The propeller of a lifting drone pulls its motor's shaft upward with up to 216 N. Something at the shaft's lower end has to pass that pull into the lower bearing's inner ring. That is your part.

The shaft is 12 mm in diameter, ends flush with the bearing's lower face and has an M5 thread in its end. The inner ring reaches from 12 to 17.1 mm in diameter; the ring outside it stands still and mustn't be touched. Below the bearing there is a round space of 20 mm diameter, and an arm tube crosses it 5.5 mm under the bearing's face.

The part turns with the shaft at up to 3,840 rpm and transmits no torque. 720 a year are needed.

A plain disc under a screw does this, and the low space decides its shape. An M5 cap head, 5 mm high, would use up the 5.5 mm, and a button head, 2.75 mm high, would take half of it, so the screw is countersunk and lies flush. The disc is 4.5 mm thick, which leaves 1 mm to the tube.

Its diameter is 16 mm. That covers the inner ring from 12 to 16 mm, an area of 88 mm², so 216 N presses with only 2.5 MPa. It also stays clear of the standing ring and leaves 2 mm all round in the 20 mm space.

The countersink is 11.2 mm wide for a standard M5 head and runs down to a 5.5 mm hole. It also centres the disc on the shaft, which keeps the rotor in balance.

I turn it from 7075-T6 bar, with a 0.5 mm chamfer on the lower rim. A second set-up faces the side that bears on the ring. It is tumbled and anodised.

The part in CadQuery (millimetres):

```python
"""Shaft cap. Screwed tight on the shaft's end, it carries the thrust into the lower bearing; no drive torque passes through it.
z = 0 is its lower, countersunk face; the face at z = 4.5 bears on the bearing's inner ring."""

import cadquery as cq

CLEAR = {2.2: 2.4, 2.5: 2.7, 3: 3.4, 4: 4.5, 5: 5.5, 6: 6.4}  # clearance hole by screw
LEAD_IN = 0.5
CAP_D, CAP_T, CAP_SINK = 16, 4.5, 11.2  # countersunk for ISO 10642 M5

cap = (
    cq.Workplane("XY")
    .circle(CAP_D / 2)
    .extrude(CAP_T)
    .edges("<Z")
    .chamfer(LEAD_IN)
    .faces("<Z")
    .workplane()
    .cskHole(CLEAR[5], CAP_SINK, 90)
)

result = cap
```
